- Closes the top of a bearing housing inside a washing bowl. It keeps the bearing's outer ring down and carries the lip seal that keeps water out.
- Datum: the housing's end face, 110 mm outside, with an 85 mm bore whose edge is chamfered 2.5 mm deep. The ring of material between them may be tapped.
- The outer ring of bearing 6209 lies 11 mm below the datum. Only this ring may be touched.
- A sleeve 55 mm across turns with the shaft, from 11 mm below to 24 mm above. The lip seal, 55 x 72 x 8, runs on it.
- The rotor's hub turns close by: its underside is 24 mm above the datum, and its skirt, 116 mm inside, hangs down to 6 mm above.
- The rotor's 120 kg press the bearing down, so the cap sees little load. Speed: 300 rpm.
- Splashes of water at 60 °C with surfactant get under the skirt.
- Yearly need: 30.

Water has two ways past the cap, along the sleeve and through the cap's own joint, and both are closed. The lip seal sits in a 72 mm seat, 1 mm below the top. The spigot has a groove for a 2.5 mm O-ring, which the housing's bore squeezes to 2 mm. The groove starts 4.2 mm down, below the chamfer.

The spigot is 84.94 mm, so the seal stands within 0.03 mm of the bore's axis. It reaches down 11 mm to the bearing. Its end is recessed inside 77 mm, so that it presses only on the outer ring. The 58 mm bore clears the turning sleeve by 1.5 mm.

At 110 mm the flange leaves 3 mm to the skirt. It is 16 mm high; six M5 screws on a 98 mm circle add 5 mm of head, and 3 mm remain under the hub.

The cap is 316L because it gets splashed. It is turned from solid bar in two chuckings, then drilled; stock hollow bar of this size has a bore of 63 mm or more, too wide for the 58 mm one.

The part in CadQuery (millimetres):

```python
"""Bearing cap. Its spigot holds the top bearing's outer ring down, and its bore carries the lip seal."""

import cadquery as cq

HOUSING_D = 110
HEAD_TOP = 1626
TOP_BEARING_Z = 1596
CAP_T = 16
CAP_CIRCLE = 98
TOP_BEARING = (45, 85, 19)
LIP_SEAL = (55, 72, 8)
SEAL_SLEEVE_Z = TOP_BEARING_Z + TOP_BEARING[2]
CLEAR = {3: 3.4, 4: 4.5, 5: 5.5, 6: 6.6, 8: 9, 10: 11, 16: 17.5}  # ISO 273, by the screw's size


def turned(profile):
    """Revolves a closed profile of (diameter, z) about the z axis."""
    points = [(d / 2, z) for d, z in profile]
    return cq.Workplane("XZ").polyline(points).close().revolve(360, (0, 0), (0, 1))


def groove(root, start, end):
    """Round the outside of a turned piece."""
    return cq.Workplane("XY", origin=(0, 0, start)).circle(root).circle(root / 2).extrude(end - start)


CAP_GROOVE = (81, -7.5, -4.2)  # for the O-ring: root diameter, from, to

spigot, nose, seat, floor = TOP_BEARING[1] - 0.06, SEAL_SLEEVE_Z - HEAD_TOP, LIP_SEAL[1], CAP_T - LIP_SEAL[2] - 1
cap_bolts = cq.Workplane("XY").polarArray(CAP_CIRCLE / 2, 0, 360, 6).circle(CLEAR[5] / 2).extrude(CAP_T)

result = (
    turned([(77, nose), (spigot - 1, nose), (spigot, nose + 1), (spigot, 0), (HOUSING_D, 0), (HOUSING_D, CAP_T - 0.5), (HOUSING_D - 1, CAP_T),
            (seat + 1, CAP_T), (seat, CAP_T - 1), (seat, floor), (58, floor), (58, nose + 2), (77, nose + 2)])
    .cut(groove(*CAP_GROOVE))
    .cut(cap_bolts)
)
```
